Each leg drive of a toy dog needs a part that closes its gear case and holds its motor. Origin: output shaft axis, z outward from the dog's middle plane, mm.

- Gear case: rim at z 15.8; screw pilots at (4.5, 16.8), (4, -16.8), (-12, -10.5); 2.2 dowels at (-12, 10.5), (35.5, 0).
- Shaft: 4 mm stem at the origin.
- Gear pins: 2 mm, starting at z 14.8, at (15.6, 2.2) and (24.7, -6.3). Their lowest gears start at z 16.2 and 18.5.
- Motor: at (24.8, 8.6), front at z 14.2, can 20.1 with 15.1 flats, boss 6.1 x 1.6.
- Opposite drive, identical but turned over: tie the two together. Its motor's 6.1 rear boss reaches z 12.3 at (24.8, -8.6).
- Sensor board: rests at z 11, screws at (0, ±9.5).
- Torso screw: along y, through (-13.5, 0, 9.5).

Loads: 15 N sideways on a pin, 30 N at the torso screw. 400,000 a year.

One part has to line up a motor, two gear pins and the opposite drive, so I mould it in ABS as a 1.6 mm plate with everything standing on it.

A cradle 7 mm deep holds the can by its flats and stops it turning. Beside it, a small cup with a 6.25 mm bore carries the opposite motor's rear boss. The pins sit in blind seats with lead-ins. The posts round them end 0.1 and 0.15 mm short of the lowest gears and set their height.

A long post reaches the opposite plate and takes its tie screw. It is cored from the gear side to keep its wall thin. The matching clearance hole lies at the mirrored place, so two identical plates tie each other.

The torso lug lies on the shaft's level, so it also fits turned over. At 30 N and 4.7 mm from its root, a section of 7 x 2.7 mm sees about 17 MPa. The roots of the cradle and the tall posts are rounded 0.4 mm.

The sensor board's two bosses stand 2.3 mm proud on the gear side. If they went on widening there, by 0.6° away from the plate, each would have an undercut of 0.02 mm a side in the mould. So these ends taper the other way, from 4.7 mm across at the plate to 4.65 mm at the tip.

CAD program (build123d, mm):

```python
"""Motor plate. It closes the gear case, holds its own motor by the front and the opposite one by the rear bearing."""

import math
from typing import NamedTuple
from build123d import *

PIN_DRAFT = 0.6
TIGHT_R = 0.6
ROOT_R = 0.4
PLAY = 0.15
SCREW_D = 2.2
PILOT_D, CLEAR_D, BOSS_D, WELL_D, TUBE_D, WELL_FLOOR = 1.78, 2.4, 4.6, 4.8, 7.2, 1.6
PIN_D = 2
LEAD_IN = 0.3
SUNK_HEAD = 3.8
SUNK_IN = 0.1
INSERT = (3, 3)
INSERT_WELL, INSERT_BOSS_D = (4.4, 3.5), 7  # the well gives the screw room to back out of its insert


def both_sides(points):
    """An outline from its half."""
    return [*points, *((x, -y) for x, y in reversed(points) if y)]


DOWEL_D = 2.2
FINE = 0.5
COARSE = 0.7
MOTOR_TEETH, FIRST_TEETH, PINION_TEETH, WHEEL_TEETH, LAST_TEETH, OUTPUT_TEETH = 9, 36, 10, 40, 9, 36
SPINDLE_1 = (COARSE * (LAST_TEETH + OUTPUT_TEETH) / 2, 8)  # distance and direction from the output shaft
SPINDLE_2 = (FINE * (PINION_TEETH + WHEEL_TEETH) / 2, -43)  # from the first spindle
MOTOR_AXIS = (FINE * (MOTOR_TEETH + FIRST_TEETH) / 2, 35)  # from the first spindle
PLATE_IN = 14.2
PLATE_OUT = 15.8
PLATE = [(-17.6, 0), (-17.6, 9), (-8, 21), (38, 21), (38, 0)]
FIRST_GEAR = (16.2, 18.2, 20.95)
SECOND_GEAR = (18.5, 20.7, 24)
PIN_Z = 14.8
STEM_D = 4
CASE_SCREWS, TIE_POST = ((4.5, 16.8), (4, -16.8), (-12, -10.5)), (35.2, 18)
CASE_DOWELS = ((-12, 10.5), (35.5, 0))
LUG_X, LUG_Y, LUG_T = -13.5, 9.5, 2.8
SENSOR_Z = 11
SENSOR_SCREW_Y = 9.5
MOTOR_D = 20.1
MOTOR_FLATS = 15.1
MOTOR_L = 25
MOTOR_TABS = 3
MOTOR_BOSS = (6.1, 1.6)


def slope(angle):
    return math.tan(math.radians(angle))


def polar(r, angle, centre=(0, 0)):
    return centre[0] + r * math.cos(math.radians(angle)), centre[1] + r * math.sin(math.radians(angle))


def rod(d, z0, z1, at=(0, 0), draft=0.0):
    """A round post or hole along z, d across at z0; with draft it widens toward z1."""
    base, high = Plane((*at, z0), x_dir=(0.6, 0.8, 0), z_dir=(0, 0, z1 - z0)), abs(z1 - z0)
    return Solid.make_cone(d / 2, d / 2 + high * slope(draft), high, base) if draft else Solid.make_cylinder(d / 2, high, base)


def lead_in(d, z, way, at=(0, 0), size=LEAD_IN):
    """The chamfer at the mouth z of a hole that opens along way."""
    return rod(d - 0.2, z - way * (size + 0.1), z, at, 45)


def pad(length, width, z0, z1, at=(0, 0), draft=0.0, r=0.0):
    """A rib, block or pocket along z, length x width at z0, with corners of radius r; with draft it widens toward z1."""
    more = abs(z1 - z0) * slope(max(draft, 0))
    wide, narrow = (z1, z0) if draft > 0 else (z0, z1)
    face = Face.make_rect(length + 2 * more, width + 2 * more, Plane((*at, wide), x_dir=(1, 0, 0), z_dir=(0, 0, narrow - wide)))
    face = face.fillet_2d(r + more, face.vertices()) if r else face
    return Solid.extrude_taper(face, (0, 0, narrow - wide), abs(draft)) if draft else Solid.extrude(face, (0, 0, narrow - wide))


def level_edges(shape, z):
    """Its edges that lie level at the height z."""
    return shape.edges().filter_by(lambda e: all(abs((e @ t).Z - z) < 1e-3 for t in (0, 0.5, 1)))


def rounded(solid, z, r):
    """With its edges at the height z rounded."""
    return solid.fillet(r, level_edges(solid, z))


def turned(profile):
    with BuildPart() as part:
        with BuildSketch(Plane.XZ):
            Polygon(*profile, align=None)
        revolve(axis=Axis.Z)
    return part.part


class Screwed(NamedTuple):
    """A tapping screw between two shells. It runs along z (way 1 or -1) down a well, and into a boss that ends at z."""
    x: float
    y: float
    z: float
    way: int
    depth: float = 7  # of the pilot hole

    def tube(self, reach=50):
        return rod(TUBE_D, self.z + self.way, self.z - self.way * reach, self[:2], PIN_DRAFT)

    def well(self, reach=60):
        floor = self.z - self.way * WELL_FLOOR
        return [rod(WELL_D, floor, floor - self.way * reach, self[:2], PIN_DRAFT), rod(CLEAR_D, floor - self.way, self.z + self.way, self[:2]),
                rod(BOSS_D + 2 * PLAY, self.z, self.z + 1.5 * self.way, self[:2], 8)]

    def boss(self, reach=40):
        return rod(BOSS_D, self.z, self.z + self.way * reach, self[:2], PIN_DRAFT)

    def pilot(self, d=PILOT_D):
        return rod(d, self.z - self.way, self.z + self.way * self.depth, self[:2], -PIN_DRAFT)

    def insert_boss(self, reach):
        return rod(INSERT_BOSS_D, self.z + self.way * reach, self.z, self[:2], PIN_DRAFT)

    def insert_seat(self):
        """The well, the hole that takes the insert, and room under the screw's tip."""
        top = self.z + self.way * INSERT_WELL[1]
        return [rod(INSERT_WELL[0], top, self.z - self.way, self[:2], PIN_DRAFT), rod(INSERT[0], top, top + self.way * INSERT[1], self[:2]),
                rod(CLEAR_D, top, self.z + self.way * self.depth, self[:2])]

    def countersink(self):
        """The hole for a countersunk screw."""
        return self.head() * turned([(0, 1), (SUNK_HEAD / 2 + SUNK_IN, 1), (SUNK_HEAD / 2 + SUNK_IN, 0), (SCREW_D / 2, (SCREW_D - SUNK_HEAD) / 2 - SUNK_IN), (SCREW_D / 2, -2), (0, -2)])

    def head(self, grip=WELL_FLOOR):
        return Pos(self.x, self.y, self.z - self.way * grip) * Rot(90 + 90 * self.way, 0, 0)


AXIS_1 = polar(*SPINDLE_1)
AXIS_2 = polar(*SPINDLE_2, AXIS_1)
AXIS_M = polar(*MOTOR_AXIS, AXIS_1)


def sensor_screws():
    return [Screwed(0, way * SENSOR_SCREW_Y, SENSOR_Z, 1, 6.1) for way in (-1, 1)]


TIE_SCREW = Screwed(TIE_POST[0], -TIE_POST[1], -PLATE_IN, 1)  # through the opposite plate into this one's post


def motor_can(more, z0, z1, at=(0, 0), draft=0.0):
    return rod(MOTOR_D + 2 * more, z0, z1, at, draft) & pad(2 * MOTOR_D, MOTOR_FLATS + 2 * more, z0, z1, at, draft)


opposite, bearing = (AXIS_M[0], -AXIS_M[1]), MOTOR_L + MOTOR_TABS / 2 - PLATE_IN
with BuildPart() as plate:
    with BuildSketch(Plane.XY.offset(PLATE_IN)) as outline:
        Polygon(*both_sides(PLATE[1:-1]), align=None)
        fillet(outline.vertices(), 2.5)
    extrude(amount=PLATE_OUT - PLATE_IN)
    # the motor's cradle, the seat of the opposite one, the posts, and the slotted lug for the torso's post
    lug = pad(7, LUG_T - 0.12, LUG_Y - 3, PLATE_IN, (LUG_X, 0), PIN_DRAFT) - Pos(LUG_X, 0, LUG_Y - 4) * Rot(90, 0, 0) * pad(CLEAR_D, 8 + CLEAR_D, -2, 2, r=CLEAR_D / 2 - 0.05)
    add([motor_can(1.3, PLATE_IN - 7, PLATE_IN, AXIS_M, PIN_DRAFT), rod(MOTOR_BOSS[0] + 2.4, bearing - 1.2, PLATE_IN, opposite), lug])
    add([rod(4.1, -PLATE_IN, PLATE_IN, TIE_SCREW[:2], PIN_DRAFT), *(s.boss(PLATE_IN - s.z) for s in sensor_screws()), rod(3.7, PLATE_OUT, SECOND_GEAR[0] - 0.15, AXIS_2, -1)])
    add([rod(BOSS_D + 0.1, PLATE_OUT, s.z + s.depth + 1, s[:2], -PIN_DRAFT) for s in sensor_screws()])  # the bosses' ends on the gear side narrow away from the plate
    faces = plate.faces().filter_by(Plane.XY).sort_by(SortBy.AREA)[-2:]
    fillet([edge for face in faces for root in face.inner_wires() for edge in root.edges()], ROOT_R)
    add(rounded(motor_can(0.05, PLATE_IN, PLATE_IN - 8, AXIS_M, PIN_DRAFT), PLATE_IN, TIGHT_R), mode=Mode.SUBTRACT)
    add([rod(MOTOR_BOSS[0] + 0.15, 0, bearing, opposite), rod(MOTOR_BOSS[0] - 2.2, 0, PLATE_IN, opposite)], mode=Mode.SUBTRACT)
    add(motor_can(0, PLATE_IN - 6.3, PLATE_IN - 7, AXIS_M, 35), mode=Mode.SUBTRACT)  # lead-in
    add(rod(3.6, PLATE_OUT, FIRST_GEAR[0] - 0.1, AXIS_1))
    holes = [(STEM_D + 0.2, (0, 0)), (MOTOR_BOSS[0] + 0.1, AXIS_M), (CLEAR_D, TIE_POST), *((CLEAR_D, at) for at in CASE_SCREWS), *((DOWEL_D + 0.05, at) for at in CASE_DOWELS)]
    add([rod(d, PLATE_IN, PLATE_OUT, at) for d, at in holes], mode=Mode.SUBTRACT)
    add([rod(PIN_D + 0.05, PIN_Z - 0.05, SECOND_GEAR[0], at) for at in (AXIS_1, AXIS_2)], mode=Mode.SUBTRACT)
    mouths = [(STEM_D + 0.2, PLATE_OUT, 1, (0, 0)), (PIN_D + 0.05, FIRST_GEAR[0] - 0.1, 1, AXIS_1), (PIN_D + 0.05, SECOND_GEAR[0] - 0.15, 1, AXIS_2),
              (MOTOR_BOSS[0] + 0.1, PLATE_IN, -1, AXIS_M), (MOTOR_BOSS[0] + 0.15, bearing - 1.2, -1, opposite), *((DOWEL_D + 0.05, PLATE_OUT, 1, at) for at in CASE_DOWELS)]
    add([lead_in(*mouth) for mouth in mouths], mode=Mode.SUBTRACT)
    add([TIE_SCREW.pilot(), rod(2, -4, PLATE_OUT, TIE_SCREW[:2], PIN_DRAFT), *(s.pilot() for s in sensor_screws())], mode=Mode.SUBTRACT)

result = plate.part
```
